Behind a crawler hangs a light frame with two magnetometers. Two arms come back from its hinges, and two legs go down to the sensors. This piece joins arms and legs into one stiff frame. Two a year.

1. Datum: the vehicle's middle plane.
2. The arms are 40 mm square aluminium tube, centred at ±364 mm, and end against the piece's front. They lie level, while the piece leans 8° with the legs, so their ends are mitred.
3. The legs are aluminium tube, 35 mm in diameter. They start from its underside at ±330 mm and spread outward.
4. A magnetometer that catches on a stone pushes back with 100 N, 0.83 m below the piece and 0.90 m to the side of the datum.
5. It must be non-magnetic and light, since rising ground lifts the whole frame.
6. It is submerged to 300 m, and must fill and drain by itself.

Arms and legs meet this bar only 34 mm apart, but the sensors hang far outside them, so one that catches bends it too. Its real work is to keep the two arms parallel and to resist twist when one sensor catches: 100 N × 0.83 m = 83 N m. A closed box is the right shape for that. In 40 × 40 × 3 mm tube the shear is 83 N m / (2 × 37² × 3 mm³) = 10 MPa. The bending is about 100 N × (0.90 − 0.33) m = 57 N m, and 57 N m / 4.7 cm³ = 12 MPa. Together they make 21 MPa, against some 110 MPa that 6061 bears beside a weld.

6061 is non-magnetic and welds to the aluminium arms and legs. The 40 mm side matches the arms, but as the frame is drawn their ends stand 3 mm above the bar's top. That is their whole upper wall, and it leaves a gap of 2.5 mm to the bar's rounded corner. Before welding, bar and legs must be set 3 mm higher along the arms' ends; then the arms meet the bar nearly flush above and below.

I saw it square to 790 mm. That runs 11 mm past the arms' outer sides, which gives the fillet weld a ledge on that side too. The ends stay open, so water runs in and out and the bar needs no drilled vent. There are no holes at all: everything is welded on, and the frame is anodised as a whole.

The part in OpenSCAD (millimetres):

```openscad
// Rear root bar. It lies along z from its left end: the vehicle's middle plane is at z = 395. Its underside looks to +x, its front to +y.

$fn = 96;

eps = 0.1;

// Stock: a box (w, h, wall)
w = 40;
h = 40;
wall = 3;

rear_root_half = 395;
length = 2 * rear_root_half;
corner_radius = 2 * wall;

module rectangle_rounded(w, h, r) {
    offset(r = r)
        square([w - 2 * r, h - 2 * r], center = true);
}

difference() {
    linear_extrude(length)
        rectangle_rounded(w, h, corner_radius);
    translate([0, 0, -eps])
        linear_extrude(length + 2 * eps)
            rectangle_rounded(w - 2 * wall, h - 2 * wall, corner_radius - wall);
}
```
